- Fits one lower corner of a pool robot's side. It catches the pool's wall there, and the drag turns the robot.
- x runs forward from the robot's middle, y outward from its centreline, heights from the floor.
- It sits on a white plastic side panel, 3 mm thick. The panel's rim lies at y 200.5 and passes x 205 at height 36 and x 187 at height 14.5; from there the skin curves outward to about y 209.
- Two 3.8 mm holes in the panel at x 190, heights 25 and 33, run along y.
- The robot's widest hard part is at y 214. The fin must touch the wall well before it and give way without marking tiles.
- Sun, chlorine, thousands of knocks.
- 20,000 a year; the opposite corner has its own part.

It must bend, grip and leave tiles unmarked, so it is moulded in black TPE.

A cap, 2 mm thick, follows the panel's skin from x 186 forward and up to height 38. It spreads each knock over the corner and keeps the blades from twisting on their pegs.

Two blades stand on it, 2.2 mm thick, thin enough to fold against a wall. The first leans forward by 4° and reaches y 229, 15 mm beyond the hard parts. The second leans by 21° and so meets a wall ahead sooner. Both reach furthest near the floor and fall back toward the top. A small radius at the tip keeps that edge from tearing.

Two pegs with 5.2 mm barbs are pulled through the 3.8 mm holes. The rubber squeezes through and springs out behind the wall, so a worn fin can be torn off and a new one pushed in without tools. Two pegs also stop it from turning.

CAD program (build123d, mm):

```python
"""Corner fin. The tables keep the brief's x and y, with z for the height; the solid is drawn with y up and z outward."""

from functools import cache
from math import atan2, cos, radians, sin, tan
from build123d import *

WALL = 3.0
DRAFT = 1.0
RIB_DRAFT = 0.6
FAR = 300  # beyond the robot, for cutters
SIDE_OUTLINE = [((0, 162), (0, 128)), ((106, 140), (84, 114)), ((171, 92), (112, 96)), ((201, 58), (124, 86)), ((208, 36), (127, 81)), ((187, 12), (118, 76))]
SIDE_LEVELS = [(172, -1.4, 0, 90), (192, -0.9, 0, 90), (203, -0.6, 0, 75), (207, 2, 0, 40), (209, 8, 0.08, 15), (212.5, 8, 0.45, 3), (213, 0, 1, 0)]
SIDE_RIM = 200.5
CORNER_CAP, CORNER_PEGS = (186, 38), [(190, 33), (190, 25)]  # x, z where the corner fin's cap ends
CORNER_BLADES = [(195, 206, 4, 23), (204, 203, 21, 21)]  # x, y at the root; splay; reach
PEG_D, BARB_D, CORNER_PEG_END = 4, 5.2, 198  # of the rubber pieces


def lean(height, angle=DRAFT):
    """How far a drafted wall leans over that height."""
    return abs(height) * tan(radians(angle))


def outline(corners, inset=0.0):
    """A closed wire through corners (x, y) or (x, y, radius), anticlockwise, moved inward by inset."""
    points, turns = [Vector(c[0], c[1]) for c in corners], []
    for k, corner in enumerate(corners):
        before, after = (points[k] - points[k - 1]).normalized(), (points[(k + 1) % len(points)] - points[k]).normalized()
        turn = atan2(before.cross(after).Z, before.dot(after))
        left = Vector(-before.Y - after.Y, before.X + after.X).normalized()
        point, side = points[k] + left * (inset / cos(turn / 2)), 1 if turn > 0 else -1
        if len(corner) > 2 and corner[2]:
            radius = max(corner[2] - side * inset, 0.3)
            run = radius * tan(abs(turn) / 2)
            turns.append((point - before * run, point + left * (side * radius * (1 / cos(turn / 2) - 1)), point + after * run))
        else:
            turns.append((point,))
    edges = []
    for here, there in zip(turns, turns[1:] + turns[:1]):
        edges += [Edge.make_three_point_arc(*here)] if len(here) > 1 else []
        edges.append(Edge.make_line(here[-1], there[0]))
    return Wire(edges)


def anticlockwise(corners):
    area = sum(a[0] * b[1] - a[1] * b[0] for a, b in zip(corners, [*corners[1:], corners[0]]))
    return list(corners) if area > 0 else list(corners)[::-1]


def mirrored(half):
    """The corners of an outline that is symmetric about x = 0, from those of its right half."""
    return [*half, *((-c[0], *c[1:]) for c in reversed(half) if c[0])]


def prism(corners, root, tip, draft=DRAFT, inset=0.0, plane=Plane.XY):
    """A prism that has its outline at the tip and grows by the draft toward the root."""
    base = Face(outline(anticlockwise(corners), inset - lean(tip - root, draft)))
    if not draft:
        return plane * Solid.extrude(base, (0, 0, tip - root)).translate((0, 0, root))
    solid = Solid.extrude_taper(base, (0, 0, abs(tip - root)), draft)
    return plane * (solid if tip > root else solid.mirror(Plane.XY)).translate((0, 0, root))


def slab(x0, x1, y0, y1, root, tip, r=0, draft=DRAFT, inset=0.0, plane=Plane.XY):
    return prism([(x0, y0, r), (x1, y0, r), (x1, y1, r), (x0, y1, r)], root, tip, draft, inset, plane)


def peg(d, root, tip, x=0.0, y=0.0, draft=RIB_DRAFT, plane=Plane.XY):
    """A round boss, or the core pin of a hole: d across at the tip, wider toward the root."""
    base = Plane((x, y, root), x_dir=(1, 0, 0), z_dir=(0, 0, 1 if tip > root else -1))
    if not draft:
        return plane * Solid.make_cylinder(d / 2, abs(tip - root), base)
    return plane * Solid.make_cone(d / 2 + lean(tip - root, draft), d / 2, abs(tip - root), base)


def turned(corners, axis=Axis.Z):
    """A solid of revolution from corners (radius, height) or (radius, height, corner radius)."""
    return Solid.revolve(Plane.XZ * Face(outline(anticlockwise(corners))), 360, axis)


@cache
def side_body(depth):
    """The side panel's pillow, in the side plane: one Bezier patch between each two stations."""
    stations = mirrored([(*rim, *middle) for rim, middle in SIDE_OUTLINE])
    rims = [Vector(x, z) for x, z, _, _ in stations]
    middles = [Vector(across if x >= 0 else -across, up) for x, _, across, up in stations]
    count = len(rims)
    ways = [((rims[(k + 1) % count] - rims[k]).normalized() + (rims[k] - rims[k - 1]).normalized()).normalized() for k in range(count)]
    ways = [Vector(-1, 0) if rim.Y == min(r.Y for r in rims) else way for rim, way in zip(rims, ways)]
    rings = []
    for y, inset, share, steep in SIDE_LEVELS:
        inset, y = inset + depth * min(1, 1.15 * sin(radians(steep))), y - depth * (min(1, 1.15 * cos(radians(steep))) + (not rings))
        points = [rim + Vector(way.Y, -way.X) * inset * (1 - share) + (middle - rim) * share + Vector(0, 0, y) for rim, middle, way in zip(rims, middles, ways)]
        spans = [(points[k], points[(k + 1) % count], ways[k], ways[(k + 1) % count]) for k in range(count)]
        rings.append([[a, a + out * ((b - a).length / 3), b - back * ((b - a).length / 3), b] for a, b, out, back in spans])
    patches = [Face.make_bezier_surface(list(net)) for net in zip(*rings)]
    ends = [Face(Wire([Edge.make_bezier(*span) for span in ring])) for ring in (rings[0], rings[-1])]
    return Solid(Shell(patches + ends)).fix()


def barb(x, y, tip):
    """The head of a rubber peg; the wall that it is pulled through gives it its shoulder."""
    return turned([(0, tip), (PEG_D / 2 - 0.4, tip), (BARB_D / 2, tip + 2.2), (BARB_D / 2, tip + 9), (0, tip + 9)]).translate((x, y, 0))


def corner_region():
    x, z = CORNER_CAP
    return slab(x, FAR, 0, z, SIDE_RIM, 240, r=3, draft=0)


@cache
def make_corner_fin():
    """A rubber cap on the side panel's nose, with two blades that catch the pool's wall."""
    with BuildPart() as fin:
        add(side_body(-2) & corner_region())
        for x, y, splay, reach in CORNER_BLADES:
            blade = prism([(17, -3), (35, -3), (33, 5, 6), (24, reach - 7, 25), (6, reach + 1, 0.8)], -1.1, 1.1, 0, plane=Plane.YZ)
            add(blade.rotate(Axis.Y, splay).translate((x, 0, y)))
        add(side_body(0).cut(*(peg(PEG_D, 215, CORNER_PEG_END, x, z, 0) for x, z in CORNER_PEGS)), mode=Mode.SUBTRACT)
        split(bisect_by=Plane.XY.offset(SIDE_RIM))
        add([barb(x, z, CORNER_PEG_END) & side_body(WALL + 0.1) for x, z in CORNER_PEGS])
    return fin.part


result = make_corner_fin()
```
